- Right-hand cheek of the knuckle that tips a glazing robot's pane.
- Datum: the tilt axis and the knuckle's middle plane; forward is toward the pane.
- Trunnion: 35 diameter, enters from the right on the tilt axis. An M12 × 40 bolt draws it in and reaches 11 beyond its end.
- Crank pin: 25 diameter, 64 from the tilt axis and 22° above the forward line. It must not turn or slide.
- Slew block: 75 wide and 86 high, its rear face 85.5 ahead of the axis; the cheek carries it.
- A link 30 wide sweeps across the tilt axis on the middle plane. The nose bush's flange stands 38 to the right.
- Loads: about 21 kN at the crank pin, and as much the other way at the trunnion; 15 kN up or down at the trunnion when the pane is swung sideways.
- Rain. 150 a year.

Between link and bush flange there are 23 mm, and the cheek uses 20 of them, from 17.5 to 37.5 off the middle. It is laser-cut from S355 plate, then bored and tapped.

The outline is a 30 radius about the tilt axis and a 23 radius about the crank pin, joined by tangents. From there it widens to 84 at the slew block, one millimetre short of the block's edge at top and bottom.

The link's sweep rules out a through shaft, so the trunnion sits in a blind seat, 35 wide and 8 deep. The 12 mm left behind it is tapped M12 for the bolt. The trunnion's 21 kN bear on 35 × 8 mm with 75 MPa, and the bolt clamps its end to the floor of the seat against tipping.

The crank pin's hole is 25 through the full thickness, which gives 42 MPa. An M8 set screw from above holds the pin.

The model, in build123d:

```python
"""Right knuckle cheek. x forward and y up from the tilt axis; z to the right from the inner face, which lies 17.5 off the knuckle's middle plane."""

from math import acos, atan2, cos, degrees, dist, radians, sin
from build123d import *

MAIN_PIN = 25
SHAFT_D = 35
CRANK = 64
CRANK_ANGLE = 22
SLEW_X = 108
BLOCK = (45, 75, 86)
KNUCKLE_T = 20
TRUNNION_SEAT = 8
Y = (0, 1, 0)
Z = (0, 0, 1)
NZ = (0, 0, -1)


def polar(r, angle, about=(0, 0)):
    return about[0] + r * cos(radians(angle)), about[1] + r * sin(radians(angle))


def outline(*corners):
    """A closed outline through corners (x, y) or (x, y, radius)."""
    points = [c[:2] for c in corners]
    turn = sum(a[0] * b[1] - a[1] * b[0] for a, b in zip(points, points[1:] + points[:1]))
    with BuildSketch() as s:
        Polygon(*(points if turn > 0 else points[::-1]), align=None)
        for c in corners:
            if len(c) == 3:
                fillet(s.vertices().sort_by_distance((*c[:2], 0))[0], c[2])
    return s.sketch


def lever(*eyes):
    """Circles (x, y, radius), each joined to the next by its tangents."""
    with BuildSketch() as s:
        for x, y, r in eyes:
            with Locations((x, y)):
                Circle(r)
        for a, b in zip(eyes, eyes[1:]):
            along, off = degrees(atan2(b[1] - a[1], b[0] - a[0])), degrees(acos((a[2] - b[2]) / dist(a[:2], b[:2])))
            add(outline(polar(a[2], along + off, a), polar(a[2], along - off, a), polar(b[2], along - off, b), polar(b[2], along + off, b)))
    return s.sketch


def boss(d, length, at, way, mode=Mode.ADD):
    with Locations(Plane(at, z_dir=way)):
        Cylinder(d / 2, length, align=(Align.CENTER, Align.CENTER, Align.MIN), mode=mode)


def holes(d, *places, way=Z):
    """Through holes."""
    with Locations(*[Plane(at, z_dir=way) for at in places or [(0, 0)]]):
        Hole(d / 2)


CRANK_AT, CRANK_EYE = polar(CRANK, CRANK_ANGLE), 23


def knuckle_cheek(outside, inward):
    front = SLEW_X - BLOCK[0] / 2
    extrude(lever((0, 0, 30), (*CRANK_AT, CRANK_EYE)), KNUCKLE_T)
    extrude(outline((0, -30), (front, -42), (front, 42), (CRANK_AT[0], 42), (0, 0)), KNUCKLE_T)
    holes(MAIN_PIN, CRANK_AT)
    holes(12)
    boss(SHAFT_D, TRUNNION_SEAT, (0, 0, outside), inward, Mode.SUBTRACT)
    boss(8, CRANK_EYE, (*CRANK_AT, KNUCKLE_T / 2), Y, Mode.SUBTRACT)  # for the crank pin's set screw


with BuildPart() as p:
    knuckle_cheek(KNUCKLE_T, NZ)

result = p.part
```
